Until a robot's harness is fitted, the cable entry under its motor must be shut against dust and water. This plate closes it and carries a blind rubber grommet.

Measured from the middle of the entry:
- The plate lies in a recess 72 x 38 mm with 8.5 mm corners. The casting's side slopes by 1° across the recess, which is 7.2 mm deep at one long side, 6.9 mm at the screws and 6.6 mm at the other long side. Nothing may stand out of the recess.
- The opening in its floor is 36 x 28 mm.
- Two M5 button-head screws (heads 2.75 mm high) sit at ±27 mm on the long axis.
- Steel washers, 1 mm thick, hold the plate off the floor over a sponge gasket.
- The grommet fits a 20 mm hole in a 1.5 mm panel. Its lips are 25 mm across and 2 mm thick.

The load is the gasket's pressure and handling knocks. 2,000 plates a year.

The grommet wants a 1.5 mm panel, but a plate that presses a gasket between screws 54 mm apart should be stiffer. At 3 mm it is eight times as stiff as at 1.5 mm. So the plate is 3 mm aluminium 5052, and only the grommet's place is thinned: a counterbore 27 mm across and 1.5 mm deep, on the inner side.

The inner lip has 1 mm of room all round there. It stands 0.5 mm out of the counterbore, into the 1 mm gap over the opening.

A laser cuts the outline, the 20 mm hole and two 5.5 mm screw holes in one setting; the counterbore is the only milling. The outline is 71 x 37 mm with 8 mm corners, which leaves 0.5 mm all round in the recess. Washer, plate and screw head add up to 6.75 mm, which is 0.15 mm below the rim at the screws.

The model, in CadQuery:

```python
"""Gland plate."""

import cadquery as cq

CLEARANCE = {4: 4.5, 5: 5.5, 6: 6.6, 8: 9}
GLAND_L = 71
GLAND_W = 37
GLAND_T = 3
GLAND_R = 8
GLAND_SCREW_SPAN = 54
GROMMET_HOLE = 20
GROMMET_PANEL = 1.5
GROMMET_ROOM = 27
COVER_SCREW = 5
GLAND_SCREWS = [(-GLAND_SCREW_SPAN / 2, 0), (GLAND_SCREW_SPAN / 2, 0)]


def gland_blank():
    return (
        cq.Workplane("XY")
        .rect(GLAND_L, GLAND_W)
        .extrude(GLAND_T)
        .edges("|Z")
        .fillet(GLAND_R)
        .cut(
            cq.Workplane("XY")
            .pushPoints(GLAND_SCREWS)
            .circle(CLEARANCE[COVER_SCREW] / 2)
            .extrude(GLAND_T)
        )
        .cut(cq.Workplane("XY").circle(GROMMET_HOLE / 2).extrude(GLAND_T))
    )


plate = gland_blank().cut(
    cq.Workplane("XY").circle(GROMMET_ROOM / 2).extrude(GLAND_T - GROMMET_PANEL)
)

result = plate
```
